A small solar toy has two places where a loose part must be pressed home without rattle, whatever the moulding tolerances. One piece should serve both.
- Place 1, in the gearbox: between an H-shaped rib end, about 5.4 x 5.8 mm, and a flat wall that pushes on the motor. The gap is 1.4 mm. The wall ends 4.1 mm to one side of the rib's centre and 5 mm below it.
- Place 2, in the head: between a cross of ribs, about 7.7 mm long and 1.1 mm wide, and the back of a solar panel. The gap is again 1.4 mm.
- It must stay on one neighbour while the other is fitted.
- The load is steady and light; nothing slides.
- Dry use, warm in the sun.
- 400,000 a year.

Both gaps are 1.4 mm and both need a soft, lasting push, so one foam pad does for both. I take 2 mm sheet. It is squeezed by 0.6 mm, or 30 %, so a few tenths of moulding error still leave it pressing.

The outline is 8 mm square. That covers the H-shaped rib and the whole of the cross, and its half-width of 4 mm just stays on the wall, which ends 4.1 mm from the centre. Being square, it has no wrong way round.

The sheet is self-adhesive, so the pad stays where it is put during assembly. A steel-rule die cuts it in one stroke. The corners are rounded to 1 mm, which suits a bent rule and gives no sharp corner to start peeling.

CAD program (OpenSCAD, mm):

```openscad
// Foam pad.

$fn = 96;

PAD_L = 8;
PAD_W = 8;
PAD_T = 2;
PAD_R = 1;

module oblong(length, width, radius) {
    offset(r = radius)
        square([length - 2 * radius, width - 2 * radius], center = true);
}

linear_extrude(height = PAD_T)
    oblong(PAD_L, PAD_W, PAD_R);
```
